This is the rocking base of a robot's neck. It joins the neck tube, a drive arm and a bracket, and turns ±15° in two fixed bearings. Datum: the rocking axis and the neck's middle.
- Bearings: 10 mm bores, 21 deep, starting 20.2 mm either side of the middle.
- Below: a wooden top, 9 mm under the axis, with a slot 32 mm wide for the base.
- Neck tube: upright at the middle, with a 9.94 mm spigot 20 long and a 14 mm shoulder 10 above the axis.
- Drive arm: straight back, 9 mm to the right, with a 5.94 mm spigot that ends 1 mm behind the axis and a shoulder 11 behind it. A link loads it with up to 83 N.
- Bracket: flat against the front, 9 mm ahead of the axis, with two M3 screws 15 apart and 3 above the axis.
- Each bearing carries up to 80 N. Five a year.

Tube and arm must never work loose, so both are soldered in, and that points to brass, which also turns freely. One bar, 22 mm across, gives the body and both trunnions.

The trunnions are 9.94 mm, with 0.06 play in their bearings. An 80 N load about 9 mm out from the shoulder bends them with 720 N mm, or 7.5 MPa.

The body is thick only where the slot lets it sink below the wood. By 15.5 mm from the middle it has tapered to 17 mm, so its ends pass over the slot's edges with 0.5 mm clear. Flats 10 mm above and below the axis match the tube's spigot, and the front flat seats the bracket.

The reamed seats, 10 and 6 mm, leave 0.06 mm for solder. Between them only 1 mm of wall remains, so a jig guides the drill.

CAD program (CadQuery, mm):

```python
"""Cross."""

import cadquery as cq

CROSS_D, CROSS_HALF, CROSS_END_D, CROSS_BELLY, CROSS_WAIST = 22, 20, 17, 12.5, 15.5
CROSS_FRONT, CROSS_FLAT = 9, 10
TRUNNION_D, TRUNNION_L, RUN_PLAY = 10, 18, 0.06
LEAD_IN = 0.5
MOUTH = 0.3
STRAP_SCREWS = (7.5, 3)
SPIGOT_D = 10
ARM_X = -9
ARM_SEAT = 0.5
ARM_SEAT_D = 6


def drilled(place, d, depth, way):
    """A blind hole with the point of the drill."""
    return (
        cq.Workplane("XY", origin=place)
        .polyline([(0, 0), (d / 2, 0), (d / 2, way * depth), (0, way * (depth + 0.3 * d))])
        .close()
        .revolve(360, (0, 0, 0), (0, 1, 0))
    )


TRUNNION_R, TRUNNION_END = (TRUNNION_D - RUN_PLAY) / 2, CROSS_HALF + TRUNNION_L
CROSS_SIDE = [
    (CROSS_D / 2, CROSS_BELLY),
    (CROSS_END_D / 2, CROSS_WAIST),
    (CROSS_END_D / 2, CROSS_HALF),
    (TRUNNION_R, CROSS_HALF),
    (TRUNNION_R, TRUNNION_END - LEAD_IN),
    (TRUNNION_R - LEAD_IN, TRUNNION_END),
    (0, TRUNNION_END),
]
STRAP_HOLES = [(x * STRAP_SCREWS[0], -CROSS_FRONT, STRAP_SCREWS[1]) for x in (-1, 1)]
STRAP_THREAD = 7

cross = (
    cq.Workplane("XZ")
    .polyline([(-x, r) for r, x in CROSS_SIDE[::-1]] + [(x, r) for r, x in CROSS_SIDE])
    .close()
    .revolve(360, (0, 0, 0), (1, 0, 0))
)
flats = cq.Workplane("XY").box(2 * TRUNNION_END, CROSS_FRONT + CROSS_D, 2 * CROSS_FLAT)
cross = cross.intersect(flats.translate((0, (CROSS_D - CROSS_FRONT) / 2, 0)))

# The spigot bore with its lead-in
spigot_bore = (
    cq.Workplane("XZ")
    .polyline([
        (0, -CROSS_FLAT),
        (SPIGOT_D / 2, -CROSS_FLAT),
        (SPIGOT_D / 2, CROSS_FLAT - MOUTH),
        (SPIGOT_D / 2 + MOUTH, CROSS_FLAT),
        (0, CROSS_FLAT),
    ])
    .close()
    .revolve(360, (0, 0, 0), (0, 1, 0))
)
cross = cross.cut(spigot_bore)

for place in STRAP_HOLES:
    cross = cross.cut(drilled(place, 3, STRAP_THREAD, 1))
cross = cross.cut(drilled((ARM_X, CROSS_D / 2, 0), ARM_SEAT_D, CROSS_D / 2 - ARM_SEAT, -1))

result = cross
```
